On the calf of a prosthetic knee this panel closes a round seat and lets a charger work through it, in rain and mud. The seat is 41.8 mm across, and its floor, with a 33 mm opening, lies 8.3 behind the panel's face. The calf is round and the panel stands out from it, so the seat's wall is about 6 mm high above and below the panel, but only about 0.5 at its sides. The seat narrows by up to 0.4 mm when the leg's tube clamp is tightened; behind the panel's face, on its centre line, sit a charging coil 30 mm across and 4 thick and a 10 mm magnet in the coil's middle, which draws in a charger with a round nose just under 30 mm wide. The wearer finds the place by feel, and 1,500 panels are needed a year.

The coil must see the charger through the panel, so metal is out. PC-ABS is tough and moulds in a plain two-plate tool.

The panel is a cup, 41 mm across at its foot, with 2 mm walls and 2° of draft. That leaves 0.8 mm in the seat for an elastic sealant, which gives when the clamp closes; a tight panel would be squeezed. The rim stands on the seat's floor outside the 33 mm opening.

A dish 0.4 mm deep, 30 across at its floor and 32 at the face, centres the charger's nose and can be felt with a finger. It also brings the coil to within 1.6 mm of the charger. Inside, a ring 2 mm high and 30.3 in bore centres the coil while it is glued. The outer edge is rounded by 3.5 mm.

The model, in FreeCAD:

```python
"""Charging panel."""

import math

import FreeCAD as App
import Part
from FreeCAD import Vector

PANEL_D, PANEL_DEPTH, PANEL_WALL, PANEL_R, PANEL_DISH = 41, 8.3, 2, 3.5, 32
COIL_D = 30
DRAFT = 1


def drafted_disc(radius, height, fillet_radius):
    """A disc that narrows upwards from the panel's rim, its top edge rounded."""
    top_radius = radius - height * math.tan(math.radians(2 * DRAFT))
    disc = Part.makeCone(radius, top_radius, height, Vector(0, 0, -PANEL_DEPTH))
    top_z = height - PANEL_DEPTH
    top_edges = [e for e in disc.Edges if abs(e.CenterOfMass.z - top_z) < 0.01]
    return disc.makeFillet(fillet_radius, top_edges)


panel = drafted_disc(PANEL_D / 2, PANEL_DEPTH, PANEL_R)
cavity = drafted_disc(PANEL_D / 2 - PANEL_WALL, PANEL_DEPTH - PANEL_WALL, PANEL_R - PANEL_WALL)
panel = panel.cut(cavity)

# The dish in which the charger centres, and the ring that centres the coil
dish = Part.makeCone(PANEL_DISH / 2 - 1, PANEL_DISH / 2, 0.4, Vector(0, 0, -0.4))
panel = panel.cut(dish)
ring_base = Vector(0, 0, -PANEL_WALL - 2)
ring = Part.makeCylinder(COIL_D / 2 + 1.2, 2, ring_base).cut(
    Part.makeCylinder(COIL_D / 2 + 0.15, 2, ring_base)
)
panel = panel.fuse(ring).removeSplitter()

result = panel
Part.show(result)
```
